Between a printer's 260 °C heater block and its fan-cooled heat sink sits a small tube that carries 1.75 mm filament and should pass little heat. The sink's lower face is the datum. Above it the sink has an M6 thread 9 mm deep, then a 5 mm hole to 12 mm that ends in a cone. A plastic tube, 4 mm outside and 2 mm inside, comes down through the cone and must rest on this part. The block's top is 2 mm below the datum; its M6 thread goes right through, and the nozzle's end stands 5 mm below that top and is tightened against this part. Filament pushes with up to 45 N. If the nozzle, whose tip is 19 mm below the datum, catches on a print, the drives can push sideways with up to 180 N. The yearly need is 80.

Heat can only cross in the 2 mm gap, so that is where the metal goes. A 3.2 mm neck round a 2 mm bore leaves 4.9 mm² of stainless steel: 16 × 4.9e-6 × 210 / 0.002 = 8 W with the sink at 50 °C. At the thread's full core it would be three times as much.

The price is strength. The 45 N of feed is only 9 MPa, but the neck yields at about 35 N sideways on the nozzle, and at less when hot, so a hard crash bends it. I accept that and treat it as a spare part.

Below the neck, 5 mm of M6 meets the nozzle's end. Above it come 7.5 mm of thread and a 4.6 mm tip that tightens onto the sink's cone. The tip's mouth is coned to 3.5 mm, so filament leaving the plastic tube can't catch. Threads, neck and bore are all turned in one chucking of 303, which keeps them in line.

CAD program (CadQuery, mm):

```python
"""Heat break. M6 at both ends, with a thin neck between. Its tip is tightened onto the cone in the sink, and the nozzle onto its foot.
z = 0 is the foot, 7 below the sink's lower face, and z points up into the sink."""

import cadquery as cq

FILAMENT_BORE = 2
HOT_THREAD = 6
THREAD_START = 0.6
FUNNEL_D = 3.5
BREAK_HOT, BREAK_NECK, BREAK_NECK_D, BREAK_COLD, BREAK_TIP, BREAK_TIP_D = 5, 2, 3.2, 7.5, 4.6, 4.6

BREAK_L = BREAK_HOT + BREAK_NECK + BREAK_COLD + BREAK_TIP

cold, r, neck, tip = BREAK_HOT + BREAK_NECK, HOT_THREAD / 2, BREAK_NECK_D / 2, BREAK_TIP_D / 2
throat = (
    cq.Workplane("XZ")
    .polyline([(0, 0), (r - THREAD_START, 0), (r, THREAD_START), (r, BREAK_HOT), (neck, BREAK_HOT), (neck, cold), (r, cold), (r, cold + BREAK_COLD - r + tip),
               (tip, cold + BREAK_COLD), (tip, BREAK_L), (0, BREAK_L)])
    .close()
    .revolve(360, (0, 0, 0), (0, 1, 0))
    .faces(">Z")
    .workplane(origin=(0, 0, BREAK_L))
    .cskHole(FILAMENT_BORE, FUNNEL_D, 90)
)

result = throat
```
